A scriber is stored point first in the foot of a pocket square, and this part keeps it from falling out.

- Seat in the zinc head: 3.3 mm bore, 6.5 mm deep from the foot, ending in a shoulder round a 2.8 mm hole.
- Scriber: a smooth 2.0 mm steel pin, tapering to 0.7 mm near its tip. Its knob stops on the foot, so nothing may project there.
- The pin should pull out at 1 to 10 N, dry or slightly oily, over thousands of uses.
- The part must stay in the head when the pin is drawn, without glue.
- 100,000 a year.

A rigid collar would turn hundredths of a millimetre into large changes of grip, so this is a soft bush, moulded in polyurethane, which also wears well.

Holding the head and holding the pin should be kept apart. The body, 3.6 mm across, is squeezed into the 3.3 mm seat and stays there. Its 2.4 mm hole closes to about 2.05 mm if the bush can lengthen freely, but to 1.9 mm if it can't, and would then rub on the pin. The grip is a 1 mm land in the nose, with a 1.7 mm hole that stretches over the pin. The nose is 3.0 mm outside and swells to about 3.2 mm, still free in the bore. Trapped against the zinc, it would grip far harder.

At a modulus near 20 MPa the land presses with roughly 8 N, so the pull is about 2 N at a friction of 0.25. That has to be tested on first mouldings.

The bush is 6 mm long as moulded, 0.5 mm less than its seat. Squeezed in, it lengthens by up to 0.3 mm, so it still ends about 0.2 mm inside the foot. Outside and hole both narrow one way, so one cavity and one core pin form it.

The part in CadQuery (millimetres):

```python
"""Scriber sleeve: z = 0 is its own end nearest the foot, and z runs into the head, towards the nose."""

import cadquery as cq

SLEEVE_BORE = 3.3
SLEEVE_D, SLEEVE_L, SLEEVE_HOLE, SLEEVE_NOSE_D = SLEEVE_BORE + 0.3, 6.0, 2.4, 3.0  # a soft bush, drawn as moulded; its nose stands free in the bore
PINCH_D, PINCH_L, PINCH_LEAD = 1.7, 1.0, 1.0  # the land in its nose stretches over the pin and holds it by friction


def sleeve_hole():
    """The way through the sleeve, which narrows to the land that grips the pin."""
    land = SLEEVE_L - PINCH_L
    return (
        cq.Workplane("XZ")
        .polyline([(0, 0), (SLEEVE_HOLE / 2, 0), (SLEEVE_HOLE / 2, land - PINCH_LEAD), (PINCH_D / 2, land), (PINCH_D / 2, SLEEVE_L), (0, SLEEVE_L)])
        .close()
        .revolve(360, (0, 0), (0, 1))
    )


sleeve = (
    cq.Workplane("XZ")
    .moveTo(0, 0)
    .lineTo(SLEEVE_D / 2, 0)
    .lineTo(SLEEVE_D / 2, SLEEVE_L - PINCH_L - PINCH_LEAD)
    .lineTo(SLEEVE_NOSE_D / 2, SLEEVE_L - PINCH_L)
    .lineTo(SLEEVE_NOSE_D / 2, SLEEVE_L)
    .lineTo(0, SLEEVE_L)
    .close()
    .revolve(360, (0, 0), (0, 1))
    .cut(sleeve_hole())
)

result = sleeve
```
